This is the outer back wall of the frame of a machine that crawls round pipes outdoors. X runs from mid-length, Z from the axle seats.

It closes the edges of a floor (underside Z -2) and of two folded end plates. Their outer faces stand at X ±305 up to Z 78, then slope at 45 degrees to X ±185 at Z 198.

Axles 40 mm square, top face at Z 0, can be bolted to the floor at X -281, -191, -103, 90, 167 and 275. They must seat on the floor alone.

From outside, fitters must reach through to a wall 122 mm further in: with a reamer and a 32 mm pin at X -10, Z 102; with a reamer and a 22 mm pin at X -102, Z 173. An M10 cap screw, head 16 mm, goes in at X 97, Z 133. Chain tension bends the wall between axles with about 5.5 kN. We build 100 a year.

A closed plate keeps mud out of the bay and stiffens the frame, so I cut only what the fitters and axles need. It is 8 mm S235, laser cut and welded in.

As a beam of its own, 200 mm deep over the widest 556 mm between axles, it sees 5500 x 556 / 4 = 765 N m. With a section modulus of 8 x 200² / 6 = 53,300 mm³ that is about 14 MPa, so thinner plate would do for strength alone.

The lower edge follows the floor's underside at Z -2. At each axle it has a relief 41 mm wide that ends 0.5 mm above the seat. The axle so bears on the floor and never on this edge.

Three round holes give access: 36 mm for the 32 mm pin and its reamer, 26 mm for the 22 mm pin, and 26 mm for the screw with its key.

CAD program (OpenSCAD, mm):

```openscad
// Rear plate, drawn flat: Y here is the brief's Z, and the thickness runs inward along Z from the outer face at 0.

$fn = 96;

FRAME_L = 610;
FRAME_H = 198;
SLOPE_RUN = 120;
END_X = FRAME_L / 2;
TOP_X = END_X - SLOPE_RUN;
SHOULDER_Z = FRAME_H - SLOPE_RUN;
PLATE_T = 8;
SEAT_DEPTH = 2;
// in the rear plate, for the pivots' drill and reamer and for the drive shaft's end screw
ACCESS_D = 26;
PIVOT_ACCESS_D = 36;
AXLE_POSITIONS = [-281, -191, -103, 90, 167, 275];
AXLE_BAR = 40;
PIVOT_X = -10;
PIVOT_Z = 102;
DRIVE_AT = [107, 31];
LEVER = 72;
SLACK = 20;
TRUNNION_AT = [-LEVER * sin(SLACK / 2), LEVER * cos(SLACK / 2)];
ANCHOR_AT = [-92, TRUNNION_AT[1]];

// A side plate's outline, relieved at each axle seat.
module side_outline() {
    difference() {
        polygon([
            [-END_X, -SEAT_DEPTH],
            [END_X, -SEAT_DEPTH],
            [END_X, SHOULDER_Z],
            [TOP_X, FRAME_H],
            [-TOP_X, FRAME_H],
            [-END_X, SHOULDER_Z]
        ]);
        for (x = AXLE_POSITIONS)
            translate([x, -SEAT_DEPTH])
                square([AXLE_BAR + 1, 2 * SEAT_DEPTH + 1], center = true);
    }
}

linear_extrude(height = PLATE_T)
    difference() {
        side_outline();
        translate([PIVOT_X, PIVOT_Z]) {
            circle(d = PIVOT_ACCESS_D);
            for (at = [ANCHOR_AT, DRIVE_AT])
                translate(at)
                    circle(d = ACCESS_D);
        }
    }
```
